This part closes a pool robot's dry motor box and holds its pump motor upright, 3 m under water; 40,000 a year. With x forward and z up from the floor, the box's rim at z 104 has inner corners (−24, −70), (60, −70), (79, ±16), (63, 63), (−24, 63), an O-ring 4 mm outside them, and screw pilots at (−34.5, −52), (−34.5, −12), (−34.5, 28), (−28.5, 67.5), (18, −80.5), (30, 73.5), (65, −76.5), (80, ±45.5). The motor (52 mm wide, 80 long, 8 mm shaft, 18 mm pilot) has its face at (50, 0, 175), with M4 holes at y ±20; above it a duct of 60.4 mm bore needs support at z 195 and at two lugs, y ±49, z 185, with water but no 12 mm finger entering beneath; a socket needs a 16.2 mm hole at (23, 43), and the leak test is 0.5 bar. In the box a gear motor of 36 mm lies along y at x −2.5, z 52.3, and must be kept down in its saddle at y −34. Behind the pump a lift-out basket must be led in; its front is at x 8 at the rim, z 228, and leans 1° to the rear further down.

The cover must stay flat on its O-ring, so it is glass-filled PBT, injection moulded 3 mm thick. At 0.5 bar on about 147 cm² the test lifts it with 730 N, or 81 N a screw. A lip 7 mm deep and two cross ribs stiffen the plate from below, and two gussets brace the widely spaced front screws against the tower.

The motor's face stands 71 mm above the box's rim, so a tower with a 53.5 mm bore rises round it. Above the motor's face sits a bore for two 8 × 22 × 6 lip seals.

Sixteen fins stand round the pump's inlet with gaps of about 8 mm at their inner edges: water passes, a finger does not. Six of them run down the tower as ribs. Their shoulders carry the duct's rim at z 195, and short pilots centre it with 0.2 mm of play. Two hollow pillars take the duct's screws.

The part in CadQuery (millimetres):

```python
"""Motor cover."""

import math
import cadquery as cq

WALL = 2.5  # of most mouldings
DRAFT = 1  # degrees
FIT_DRAFT = 0.6  # on fins, upright ribs and screw pilots
SLOPE, FIT_SLOPE = math.tan(math.radians(DRAFT)), math.tan(math.radians(FIT_DRAFT))
PUSH_FIT = 0.15  # of a moulded hole on a steel shaft or pilot
CORNER_R, ROOT_R = 1.2, 1  # inside corners of the mouldings: between walls, and at the roots of ribs and bosses
PILOT_D = 2.8
PILOT_LONG = 11.7
CLEAR_D = 4.2
BOSS_D = 7.4
MODULE = 2  # from here to PINION_Z: the robot's gears and tracks, which only give the height of the gear motor's axis
FRONT_TEETH, REAR_TEETH = 49, 44
GEAR_TEETH, PINION_TEETH = 17, 18
BAND, TREAD = 2.5, 1.5
TRACK_TIGHT = 0.75
PITCH_LINE = (BAND + TRACK_TIGHT) / 2  # the band bends about its middle, so far outside the wheels' teeth
FRONT_R = MODULE * (FRONT_TEETH / 2 + 1)
REAR_R = (FRONT_R + PITCH_LINE) * REAR_TEETH / FRONT_TEETH - PITCH_LINE
FRONT_Z, REAR_Z = FRONT_R + BAND + TREAD, REAR_R + BAND + TREAD
WHEELBASE = MODULE * ((FRONT_TEETH + REAR_TEETH) / 2 + 4 * GEAR_TEETH + PINION_TEETH)
TAPER = math.asin((FRONT_Z - REAR_Z) / WHEELBASE)  # of each run of the track against the line through both axles
PINION_REACH = MODULE * (FRONT_TEETH / 2 + 2 * GEAR_TEETH + PINION_TEETH / 2)  # from the front axle
PINION_Z = FRONT_Z - PINION_REACH * math.sin(TAPER)
BOX_PLAN = ((-24, -70), (60, -70), (79, -16), (79, 16), (63, 63), (-24, 63))  # inside, at the rim
BOX_WALL, BOX_CORNER_R = 3, 10
BOX_RIM = 104
BOX_FLANGE = 8.2
COVER_SCREWS = [(-34.5, -52), (-34.5, -12), (-34.5, 28), (-28.5, 67.5), (18, -80.5), (30, 73.5), (65, -76.5), (80, -45.5), (80, 45.5)]
COVER_RIBS, COVER_TOP = (-12, 6), BOX_RIM + BOX_WALL
COVER_GUSSET = 26  # height at the tower; they run to the two front screws, between which the robot's front roller, just ahead of the box, leaves no room for a third
COVER_EAR_D, COVER_LIP, COVER_PLAY = 10, 7, 0.4  # the lip places the cover in the box, and keeps it flat between the screws
SADDLE_Y = -34
SOCKET_AT = (23, 43)
SOCKET_HOLE = 16.2
GEARBOX_D = 36
MOTOR_SHAFT_D = 8
PUMP_SEAL = (MOTOR_SHAFT_D, 22, 6)
PUMP_X, PUMP_Z = 50, 175  # the motor's face
PUMP_D = 52
PUMP_PILOT, PUMP_PCD = 18, 40
IMPELLER_D = 58
GUIDE_D = IMPELLER_D + 2
GUIDE_Z = 195
FIN_COUNT, FIN = 16, (25, 29.3, 2.2)  # radii and thickness: they guard the pump's inlet, with gaps under 8
FIN_FOOT = PUMP_Z + 0.2  # they rise out of the tower's rounded top
GUIDE_SEATS = (0, 4, 7, 8, 11, 15)  # these fins, counted from the front, carry the flow guide's lower rim and centre it on the impeller
SEAT_R, SEAT_PILOT = 33, (GUIDE_D / 2, 2)  # their shoulder's reach; radius and height of their pilot, which has 0.2 of play
PILLAR_Y, PILLAR_Z = 49, 185
BASKET = (-137, 8, -88, 79)  # x and y at the rim
BASKET_TOP = 228
LEAD_PLAY, LEAD_KNEE, LEAD_TOP = 0.6, 138, 178  # two sloping ribs on the rear of the tower lead the basket in
FRONT_LEADS = (-14, 14)


def turned(*profile):
    """A solid of revolution about Z, from (radius, z) corners."""
    return cq.Workplane("XZ").polyline(profile).close().revolve(360, (0, 0, 0), (0, 1, 0))


def peg(d, start, end, slope=SLOPE):
    """A drafted post or core pin along Z, of diameter d at its small end."""
    return turned((0, start), (d / 2 + slope * abs(end - start), start), (d / 2, end), (0, end))


def rod(d, start, end):
    return peg(d, start, end, 0)


def pilot(mouth, floor):
    """A drafted hole along Z, in which a screw forms its thread."""
    return peg(PILOT_D - 2 * FIT_SLOPE * abs(floor - mouth), mouth, floor, FIT_SLOPE)


def block(x0, x1, y0, y1, start, end, slope=SLOPE):
    """A drafted block along Z with these sizes at start; it narrows toward end."""
    less = slope * abs(end - start)
    return (
        cq.Workplane("XY", origin=((x0 + x1) / 2, (y0 + y1) / 2, start))
        .rect(x1 - x0, y1 - y0)
        .workplane(offset=end - start)
        .rect(x1 - x0 - 2 * less, y1 - y0 - 2 * less)
        .loft(ruled=True)
    )


def rib(corners, at, root):
    """A drafted upright rib from (reach, z) corners, that thick at its root: along X at y = at."""
    heights = [z for _, z in corners]
    sides = block(-200, 200, at - root / 2, at + root / 2, min(heights) - 1, max(heights) + 1, slope=FIT_SLOPE)
    return cq.Workplane("XZ", origin=(0, at + root, 0)).polyline(corners).close().extrude(2 * root).intersect(sides)


def placed(part, *points):
    """A copy of the part at each of these points."""
    return cq.Workplane("XY").pushPoints(points).eachpoint(lambda place: part.val().moved(place))


def inside_corners(part):
    """The edges along which two faces of the part meet in a sharp hollow."""
    solid, sides = part.solids().val(), {}
    for face in part.faces().vals():
        for edge in face.Edges():
            sides.setdefault(edge.hashCode(), []).append(face)

    def hollow(edge):
        middle, faces = edge.positionAt(0.5), sides[edge.hashCode()]
        first, second = faces[0].normalAt(middle), faces[-1].normalAt(middle)
        # beside a hollow edge, this step leads into the material; beside an outer one, out of it
        return first.cross(second).Length > 0.4 and solid.isInside(middle + (first - second) * 0.05)

    return part.edges().filter(hollow)


def between(low, high):
    """A filter for edges whose middle lies between these heights."""
    return lambda edge: low <= edge.positionAt(0.5).z <= high


def basket_lead(edge, way, wall, foot, top=LEAD_TOP):
    """The outline of a rib that leads the basket's side at edge in from a wall; way points from the basket to that wall."""
    def beside(z):
        return edge + way * (LEAD_PLAY - SLOPE * (BASKET_TOP - z)), z

    return [beside(foot), beside(LEAD_KNEE), (wall, top), (wall, foot)]


def box_layer(grow, start, end):
    """A drafted layer of the box's plan with rounded corners, grown by that much at start."""
    return (
        cq.Workplane("XY", origin=(0, 0, start))
        .polyline(BOX_PLAN)
        .close()
        .offset2D(-BOX_CORNER_R)
        .offset2D(BOX_CORNER_R + grow)
        .extrude(end - start, taper=DRAFT)
    )


def seal_seat(seal, hole, start, floor):
    """A shaft's hole from start, then the bore of its two lip seals, with a lead-in."""
    d, mouth = seal[1], floor + 2 * seal[2] + 0.5
    return turned((0, start), (hole / 2, start), (hole / 2, floor), (d / 2, floor), (d / 2, mouth - 1), (d / 2 + 0.35, mouth), (0, mouth))


def guide_seat():
    """A fin that runs down the pump's tower as a rib, with a shoulder under the flow guide and a pilot in its bore."""
    (radius, height), (inner, _, thick), foot = SEAT_PILOT, FIN, COVER_TOP - 1
    outline = [(inner, foot), (SEAT_R + SLOPE * (GUIDE_Z - foot), foot), (SEAT_R, GUIDE_Z), (radius, GUIDE_Z),
               (radius - 0.05, GUIDE_Z + height / 2), (radius - 0.7, GUIDE_Z + height), (inner + 0.3, GUIDE_Z + height), (inner, FIN_FOOT)]
    return rib(outline, 0, thick + 2 * FIT_SLOPE * (FIN_FOOT - foot + 1))


def cover_gusset(x, y):
    """A gusset about the pump's axis, from the tower toward the cover's screw at x and y."""
    foot, reach = COVER_TOP - 1, math.hypot(x - PUMP_X, y) - BOSS_D
    outline = [(PUMP_D / 2, foot), (reach, foot), (reach - 0.1, COVER_TOP + WALL), (PUMP_D / 2, COVER_TOP + COVER_GUSSET)]
    return rib(outline, 0, WALL).rotate((0, 0, 0), (0, 0, 1), math.degrees(math.atan2(y, x - PUMP_X)))


top, bore, low = PUMP_Z + BOX_WALL, PUMP_D + 1.5, BOX_RIM - COVER_LIP
lip = (
    box_layer(-COVER_PLAY, BOX_RIM + 1, low)
    .cut(box_layer(-COVER_PLAY - 2, low, BOX_RIM + 1))
    .cut(block(PUMP_X, PUMP_X + bore, -bore / 2, bore / 2, low - 1, COVER_TOP))  # it gives way to the pump motor
)
cover = (
    box_layer(BOX_FLANGE, BOX_RIM, COVER_TOP)
    .union(lip)
    .union(placed(peg(COVER_EAR_D, BOX_RIM, COVER_TOP), *COVER_SCREWS))
    .cut(placed(rod(CLEAR_D, BOX_RIM, COVER_TOP), *COVER_SCREWS))
    .cut(placed(rod(SOCKET_HOLE, BOX_RIM, COVER_TOP), SOCKET_AT))
)

# tower round the pump motor
pump = (PUMP_X, 0)
cover = cover.union(placed(peg(bore + 2 * BOX_WALL, BOX_RIM, top), pump)).edges(">Z").fillet(3)
cover = cover.union(placed(peg(PUMP_SEAL[1] + 5.4, top, top + 2 * PUMP_SEAL[2] + 0.5), pump))
cover = inside_corners(cover).edges(">Z").fillet(ROOT_R)
fin, seat = block(FIN[0], FIN[1], -FIN[2] / 2, FIN[2] / 2, FIN_FOOT, GUIDE_Z - 0.8, slope=FIT_SLOPE), guide_seat()
fins = cq.Workplane("XY")
for k in range(FIN_COUNT):
    fins.add((seat if k in GUIDE_SEATS else fin).rotate((0, 0, 0), (0, 0, 1), 360 * (k + 0.5) / FIN_COUNT))
cover = cover.union(fins.translate((PUMP_X, 0, 0)))
for spot in COVER_SCREWS[-2:]:
    cover = cover.union(cover_gusset(*spot).translate((PUMP_X, 0, 0)))
for y in FRONT_LEADS:
    cover = cover.union(rib(basket_lead(BASKET[1], 1, PUMP_X - bore / 2 + 2.5, COVER_TOP - 1), y, WALL))
cover = (
    cover.cut(placed(peg(bore, BOX_RIM, PUMP_Z), pump))
    .cut(placed(seal_seat(PUMP_SEAL, PUMP_PILOT + PUSH_FIT, PUMP_Z, top), pump))
    .cut(placed(rod(4.3, PUMP_Z, top), (PUMP_X, -PUMP_PCD / 2), (PUMP_X, PUMP_PCD / 2)))
)

# hollow pillars for the flow guide
pillars = [(PUMP_X, -PILLAR_Y), (PUMP_X, PILLAR_Y)]
neck = PILLAR_Z - PILOT_LONG - 1
pillar = turned((0, BOX_RIM), (7.4, BOX_RIM), (5.2, neck), (BOSS_D / 2 + 0.2, neck + 1.5), (BOSS_D / 2, PILLAR_Z),
                (0, PILLAR_Z))
cover = (
    cover.union(placed(pillar, *pillars))
    .cut(placed(turned((0, BOX_RIM), (5, BOX_RIM), (2.9, neck - 1.5), (0, neck - 1.5)), *pillars))
    .cut(placed(pilot(PILLAR_Z, PILLAR_Z - PILOT_LONG), *pillars))
)

# ribs against the water's pressure
stiffener = block(-1, 1, BOX_PLAN[0][1] + 1.5, BOX_PLAN[-1][1] - 1.5, BOX_RIM + 1, low)
cover = cover.union(placed(stiffener, *[(x, 0) for x in COVER_RIBS]))

# finger that keeps the gear motor in its saddle
finger = block(*COVER_RIBS, -1.2, 1.2, BOX_RIM + 1, PINION_Z + GEARBOX_D / 2 + COVER_PLAY, slope=FIT_SLOPE)
cover = cover.union(placed(finger, (0, SADDLE_Y)))

cover = inside_corners(cover).filter(between(PUMP_Z - 0.1, PUMP_Z + 0.1)).sort(lambda edge: edge.Length())[-1].fillet(CORNER_R)
cover = inside_corners(cover).filter(between(low + 1, LEAD_KNEE + 10)).fillet(ROOT_R)

result = cover
```
